Ceiling of a robot's parcel cabinet; 300 a year. Datum: robot centre, x toward the doors, heights above the floor.

It lies on ledges at 1038, with M4 at x -130 and 80, y -183 and 213. Room: y -195 to 225, x -165 to 178.

Below it hangs the lock rail, M4 at x 143, y 15 ± 30, ± 72 and ± 180. A pulled door loads it with 331 N along x, 18 mm below the deck.

A cover with circuit boards closes a 208 x 330 opening about (-35, 9) from below, M4 at x -147 and 77, y -164, 9 and 182.

On top stands a key lock's bracket, M4 at (100, 5) and (100, 25). Its crank pins, 3 mm thick, circle (143, 15) at radius 7 and dip into the deck. Two forks, 11 x 2, pass down at x 143 and sweep y 100 to 112 and y -70 to -82.

Leads: 12 mm grommets at (95, -60), (95, 90) and (116, -177).

The door's pull runs mostly in the deck's own plane, where even thin sheet is strong. Beside the board opening a strip 106 mm wide remains. In 2 mm 5052, over 396 mm between the ledge screws, it sees 331 x 396 / 4 / (2 x 106² / 6) = 9 MPa, and little more beside the holes. The rail, screwed on below, stiffens the front edge. But the pull acts 19 mm below the middle of the sheet, and its moment, 331 x 19 = 6300 N mm, tips the front edge up. Each door's bolt pulls 27 mm off the middle, so the nearer ledge takes 225 / 396 of it, 3580 N mm. There about 38 mm of sheet, less the 5 mm screw hole and the 5.4 mm hole for the board cover's nut beside it, takes it in bending: 3580 / (27.6 x 2² / 6) = 195 MPa. 5052-H32 is only sure to 160, so the deck as drawn can bend for good: its weak spot is at the front ledge screws, not in the strip. It must be made of 2 mm S235 steel, which yields at 235; the shape stays, and it weighs 0.8 kg more. At the back I fold a 22 mm flange down.

The sheet is 418 mm long, 1 mm short at each end wall, and the ledge holes are 5 mm, so it drops into a welded cabinet that isn't quite true.

The fork windows are 13 x 14: the fork, its 10 mm of travel and 1 mm round it. A 20 mm hole clears the crank pins. Clinch nuts take the screws of the board cover and the lock bracket, as 2 mm is too thin for M4 threads. The sheet is laser-cut, folded once and powder-coated.

The part in FreeCAD (millimetres):

```python
"""Top deck."""

import FreeCAD as App
import Part
from FreeCAD import Vector
import math

HALF_W = 180
OPENING_Y, OPENING_Z = (-195, 225), (415, 1038)  # door opening
MID_Y = sum(OPENING_Y) / 2
THIN = 1.5
SKIN = 2
THICK = 3
CLEAR = {3: 3.4, 4: 4.5, 5: 5.5, 6: 6.6}
CLINCH = {3: (4.2, 6.3, 1.5), 4: (5.4, 7.9, 2), 5: (6.4, 8.7, 2), 6: (8.7, 11, 4)}  # shank, body, height
SHORT_BOSS = 8
LEAD_HOLE = 12
COVER_LAP = 16  # of every hatch; its screws stand in the middle of the lap
HOOD_PLAY = 3
LINER_BACK = -HALF_W + SKIN + SHORT_BOSS + HOOD_PLAY + THIN
JAMB = HALF_W - SKIN - HOOD_PLAY
LEDGE_X = -25
LEDGE_BOLT = (105, 12)
BACK_FLANGE = 22
PANEL_PLAY = 1
BOARD_HATCH, BOARD_HATCH_AT = (208, 330), (-35, 9)  # in the top deck; boards and router come down on its cover
LAMP_X = 116
BOLT_X = 143
GUIDES = (30, 72)
RAIL_END_BOLT = 180
GUIDE_BOLTS = [(BOLT_X, MID_Y + k * y) for y in GUIDES for k in (-1, 1)]
RAIL_END_BOLTS = [(BOLT_X, MID_Y + k * RAIL_END_BOLT) for k in (-1, 1)]
DECK_Z = OPENING_Z[1] + SKIN
DECK_PORTS = [(95, MID_Y - 75), (95, MID_Y + 75), (LAMP_X, MID_Y - 192)]
DOOR_GAP = 2.5
STRIKER_U = 182
LATCH_GAP = 3
LATCH = (22, 52, 22)
STROKE = 10
TAIL_OUT = 4.5
DOORS = {"front": (1, OPENING_Y[0], 90), "rear": (-1, OPENING_Y[1], 95)}  # hand, jamb, angle that it stands open
RELEASE_AT = (BOLT_X, MID_Y)
LOCK_BRACKET_BOLTS = [(100, MID_Y + k * 10) for k in (-1, 1)]
CRANK_R = 7
PIN_D = 3
FORK_W = 11
FORK_LOST = 1
FORK_ROOM = 1


def grid(size, x=0, y=0):
    """The four corners of a rectangle of holes about x, y."""
    return [(x + i * size[0] / 2, y + j * size[1] / 2) for i in (-1, 1) for j in (-1, 1)]


def holes(d, points, z, depth=14):
    """Round holes along z, reaching half of depth to each side of the points."""
    return [Part.makeCylinder(d / 2, depth, Vector(x, y, z - depth / 2)) for x, y in points]


def rounded_hole(size, r, at, z, depth=14):
    """A rectangular hole about at, with rounded corners."""
    box = Part.makeBox(size[0], size[1], depth, Vector(at[0] - size[0] / 2, at[1] - size[1] / 2, z - depth / 2))
    return box.makeFillet(r, [e for e in box.Edges if e.BoundBox.ZLength > depth / 2])


LEDGE_BOLTS = [(LEDGE_X + k * LEDGE_BOLT[0], jamb + hand * LEDGE_BOLT[1]) for hand, jamb, _ in DOORS.values() for k in (-1, 1)]
LATCH_U = STRIKER_U - THICK - LATCH_GAP  # the latch's nose: the bolt passes the striker by 3, and drawn back clears it by 4
BOARD_HATCH_BOLTS = grid((BOARD_HATCH[0] + COVER_LAP, BOARD_HATCH[1] + COVER_LAP), *BOARD_HATCH_AT)
BOARD_HATCH_BOLTS += [(x, BOARD_HATCH_AT[1]) for x, _ in BOARD_HATCH_BOLTS[::2]]


def shut_y(door, u):
    """Where u of a shut door lies along the robot."""
    hand, jamb, _ = DOORS[door]
    return jamb + hand * (DOOR_GAP + u)


FORK_Y = shut_y("rear", LATCH_U - LATCH[1] - TAIL_OUT + FORK_LOST) - MID_Y  # the face of a fork that pulls, from the key
FORK_WAY = FORK_W + 2 * FORK_ROOM, STROKE + SKIN + 2 * FORK_ROOM
FORK_WAYS = [(BOLT_X, MID_Y + k * (FORK_Y + (STROKE - SKIN) / 2)) for k in (-1, 1)]


def cross_panel(top, edge):
    """A panel that lies on two ledges between the liner's end walls; it runs from its edge to the back."""
    front, rear, back = OPENING_Y[0] + PANEL_PLAY, OPENING_Y[1] - PANEL_PLAY, LINER_BACK + PANEL_PLAY
    inner, outer = SKIN, 2 * SKIN  # radii of the bend
    bend_x, bend_z = back + outer, top - outer
    low = top - BACK_FLANGE

    def point(x, z):
        return Vector(x, front, z)

    def bend(r):
        s = r * math.sqrt(0.5)
        return Part.Arc(point(bend_x, bend_z + r), point(bend_x - s, bend_z + s), point(bend_x - r, bend_z)).toShape()

    section = Part.Wire([
        Part.makeLine(point(edge, top), point(bend_x, top)),
        bend(outer),
        Part.makeLine(point(back, bend_z), point(back, low)),
        Part.makeLine(point(back, low), point(back + SKIN, low)),
        Part.makeLine(point(back + SKIN, low), point(back + SKIN, bend_z)),
        bend(inner),
        Part.makeLine(point(bend_x, top - SKIN), point(edge, top - SKIN)),
        Part.makeLine(point(edge, top - SKIN), point(edge, top)),
    ])
    panel = Part.Face(section).extrude(Vector(0, rear - front, 0))
    return panel.cut(holes(CLEAR[4] + 0.5, LEDGE_BOLTS, top))


def make_top_deck():
    deck = cross_panel(DECK_Z, JAMB)
    cuts = holes(CLEAR[4], GUIDE_BOLTS + RAIL_END_BOLTS, DECK_Z)
    cuts.append(rounded_hole(BOARD_HATCH, 8, BOARD_HATCH_AT, DECK_Z))
    cuts += [rounded_hole(FORK_WAY, FORK_ROOM, at, DECK_Z) for at in FORK_WAYS]
    cuts += holes(2 * (CRANK_R + PIN_D), [RELEASE_AT], DECK_Z)  # room for the tips of the crank pins
    cuts += holes(CLINCH[4][0], BOARD_HATCH_BOLTS + LOCK_BRACKET_BOLTS, DECK_Z)
    cuts += holes(LEAD_HOLE, DECK_PORTS, DECK_Z)
    return deck.cut(cuts)


result = make_top_deck()
Part.show(result)
```
